- The part is one sheet of a servo rotor's core, which carries the magnets' flux and passes their torque to the shaft.
- Shaft: seat Ø23.03, with a keyway 3 wide whose floor is 10.2 from the axis. The sheets slide on and are bonded.
- Magnets: two rows of ten, glued round the core. Inner radius 16.52, each spanning 32.5° and 1.2 thick at its edges.
- Skew: gaps between magnets lie 1.5° to one side of the key's line in the first row, and 1.5° to the other side in the second.
- The magnets must be located while their glue sets.
- Peak torque 8.4 N m over a core 45 mm long, speed up to 6000 rpm.
- 2.7 million sheets a year.

With millions of sheets, one die should make both rows. I stamp 0.5 mm M400-50A, Ø33 outside, with the sheet's own varnish to bond the stack.

Neighbouring magnets leave 3.5° free, which is 1.0 mm at this radius. Ten ribs 0.8 wide and 0.5 high fit there and locate the magnets without reaching above their 1.2 mm edges. The ribs stand 1.5° off the key's line. Turned over, the same sheet has them 1.5° to the other side, which gives the second row its skew.

The bore is Ø23.09, so the sheet slides on with 0.06 of play. A tongue 2.94 wide reaches in to radius 10.3, 0.1 clear of the keyway's floor. At peak torque each tongue sees about 8400/10.9/90 = 9 N.

The ring is 4.95 mm wide. Half a magnet's width, 4.7 mm, sends its flux through it, so the steel is not crowded.

The model, in build123d:

```python
"""Rotor lamination. The ribs stand half the skew off the key, so that the second row is the first turned over."""

from build123d import *

POLES = 10
SKEW = 3
CORE_SHEET = 0.5
CORE_D = 33
CORE_SEAT_D = 23
CORE_PLAY = 0.06
CORE_RIB_W = 0.8
CORE_RIB_H = 0.5
CORE_KEY_W = 3
CORE_KEY_H = 1.2
PRESS = 0.03

with BuildPart() as lamination:
    with BuildSketch():
        Circle(CORE_D / 2)
        with PolarLocations(CORE_D / 2, POLES, 90 + SKEW / 2):
            Rectangle(2 * CORE_RIB_H, CORE_RIB_W)
        Circle((CORE_SEAT_D + PRESS + CORE_PLAY) / 2, mode=Mode.SUBTRACT)
        with Locations((0, CORE_SEAT_D / 2)):
            Rectangle(CORE_KEY_W - CORE_PLAY, 2 * CORE_KEY_H)
    extrude(amount=CORE_SHEET)

result = lamination.part
```
